Pickers board the truck over its load wheels, so each wheel needs a cover that also serves as a step. Measure from the wheel's axis and from the outer face of the steel axle plate that carries the cover.

- Tyre: 380 mm diameter, from 15 to 207 mm outboard; its hub cap ends at 213.
- Axle plate: top edge 215 mm above the axis, from 300 behind to 120 ahead, then falling to 160 at 190 ahead.
- Lowered cab floor: 225 mm above the axis, over the first 30 mm outboard.
- A chassis plate ends 205 mm behind the axis.
- Nothing may stand more than 230 mm outboard.

A boot puts 1,000 N on the outer edge. Dry hall. We need 400 a year.

The cover is a cantilever from the axle plate, so the boot sets its thickness. 1,000 N at 215 mm is 215 N m: on the 220 mm wide flat alone, 6.35 mm thick, that gives 145 MPa, within S235. The legs, welded to the axle plate too, make the section 50 mm deep and bring this down to about 20. A 3 mm sheet would see only about 45 there, but it would yield at the outer edge, where the boot bends the flat between its folds: 1,000 N midway along 220 mm is 55 N m, and on a strip 100 mm wide that gives about 370 MPa, against 82 in the 6.35 mm plate.

It is laser-cut and bent twice, inside radius 8. The flat lies 212 mm above the axis, 3 below the axle plate's edge, which leaves a corner for a fillet weld. That puts its underside 15.6 mm over the tyre, and its top 13 under the cab floor. The front leg falls beside the axle plate's own slope and ends 180 mm ahead; the rear leg ends 160 behind, clear of the chassis plate. Both legs clear the tyre by 40 mm. At 215 mm wide it covers the hub cap by 2 mm.

On smooth painted plate a boot can slip even in a dry hall, so a grit-faced anti-slip tread, 200 x 200 mm and 1 mm thick, is stuck on the middle of the flat after welding and painting. The folds leave 211 mm flat for it, and the 7.5 mm beside it leaves room for the weld along the axle plate. Over the tread, 12 mm stays free under the cab floor.

CAD program (build123d, mm):

```python
"""Fender.

x runs across the truck, y ahead, z up. The origin lies on top of the flat, in the middle of its width: 212 above the wheel's axis and 107.5 outboard of the axle plate's face.
CHEEK_X (that face) and TRACK_HALF (the cover's outer edge) are measured from the truck's middle, FENDER_Z from the ground.
"""

from build123d import *

T6 = 6.35
FRONT = (0, 1, 0)
RIGHT = (1, 0, 0)
CHEEK_X = 560
FENDER_Z = 402
TRACK_HALF = 775


def along(y=0, z=0):
    return Plane((0, -y, -z), x_dir=FRONT, z_dir=RIGHT)


def outline(*corners, mode=Mode.ADD):
    """A polygon; a third number rounds that corner."""
    face = Face(Wire.make_polygon([c[:2] for c in corners]))
    for u, v, r in (c for c in corners if len(c) == 3):
        face = face.fillet_2d(r, [face.vertices().sort_by_distance((u, v, 0))[0]])
    add(face, mode=mode)


def folded(line, t, r, lift=0):
    """The section of a bent sheet that lies to the left of the line, with inside radius r."""
    points = [Vector(p) for p in line]
    lefts = [Vector(a.Y - b.Y, b.X - a.X).normalized() for a, b in zip(points, points[1:])]
    near, far = [], []
    for p, a, b in zip(points, [lefts[0], *lefts], [*lefts, lefts[-1]]):
        mitre, turn = (a + b) / (1 + a.dot(b)), a.cross(b).Z
        for side, out, outer in ((near, lift, turn > 0), (far, lift + t, turn < 0)):
            q = p + mitre * out
            side.append((q.X, q.Y, r + t * outer) if abs(turn) > 1e-6 else (q.X, q.Y))
    outline(*near, *reversed(far))


with BuildPart() as fender:  # once it is painted, a grit-faced tread, 200 x 200 x 1, is stuck on the flat
    with BuildSketch(along(0, FENDER_Z)):
        folded([(180, FENDER_Z - 50), (110, FENDER_Z), (-110, FENDER_Z), (-160, FENDER_Z - 35)], T6, 8)
    extrude(amount=(TRACK_HALF - CHEEK_X) / 2, both=True)

result = fender.part
```
